- Hangs a guide roller below a plate and lets the fitter press it against a rail, then lock it.
- Datum: the plate's underside. The roller's middle is 66 mm below it.
- Adjustment: 1 mm sideways either way, by hand tool from the side, with the roller fitted.
- Top: an M10 screw through the plate reaches 18 mm below its underside. It also locks the setting.
- Roller: 60 mm tread on an inner sleeve 22 mm long, with end faces 16 mm across. Everything beyond 18 mm diameter turns, and starts 1 mm from the sleeve's end. Its M10 screw comes from below and reaches 18 mm above the sleeve.
- Load: up to 1 kN sideways at the roller.
- Outdoors, near road spray. Six a year.

A stud whose top thread is off centre gives the adjustment with no extra piece: turning it moves the roller. The thread is 1 mm off, which gives the 1 mm each way. The top screw then clamps the face and locks it.

The length is 66 mm less half the sleeve, 55 mm. A 24 mm bar leaves 6 mm of wall beside the off-centre thread. The roller's 1 kN bends the top with 66 N m, about 50 MPa, so plain 304 stainless is ample and needs no coating.

The last 6 mm taper to 18 mm, so the end presses on the sleeve but can't rub on the turning part.

Both M10 threads are 20 mm deep. Between them a 6 mm cross hole takes a tommy bar, with 4.5 mm of metal to each thread. The body is turned; the off-centre thread and the cross hole follow in a jig.

CAD program (build123d, mm):

```python
"""Eccentric stud."""

from functools import cache
from build123d import *

STUD_D, STUD_L, STUD_NECK, STUD_THREAD, STUD_THROW, TOMMY_D = 24, 55, (18, 6), 20, 1, 6


def turned(points):
    """The section of a body of revolution about z, from (radius, z) corners."""
    with BuildSketch(Plane.XZ) as section:
        Polygon(*points, align=None)
    return section.sketch


def at(point, z_dir=(0, 0, 1), x_dir=None):
    """A place whose z points along z_dir."""
    return Plane(origin=point, x_dir=x_dir, z_dir=z_dir).location


def stud(throw):
    """Hangs from z = 0; the roller's screw enters from below, and the top thread is off centre by throw."""
    r, (neck_d, neck_l) = STUD_D / 2, STUD_NECK
    with BuildPart() as piece:
        revolve(turned([(0, 0), (r - 0.5, 0), (r, -0.5), (r, neck_l - STUD_L), (neck_d / 2, -STUD_L), (0, -STUD_L)]), Axis.Z)
        with Locations((throw, 0, -STUD_THREAD / 2), (0, 0, STUD_THREAD / 2 - STUD_L)):
            Cylinder(5, STUD_THREAD, mode=Mode.SUBTRACT)
        if throw:
            with Locations(at((0, 0, -STUD_L / 2), (0, 1, 0))):
                Hole(TOMMY_D / 2)
    return piece.part


@cache
def make_eccentric_stud():
    """Turned by a tommy bar to preload the guide rollers, then locked by its top screw."""
    return stud(STUD_THROW)


result = make_eccentric_stud()
```
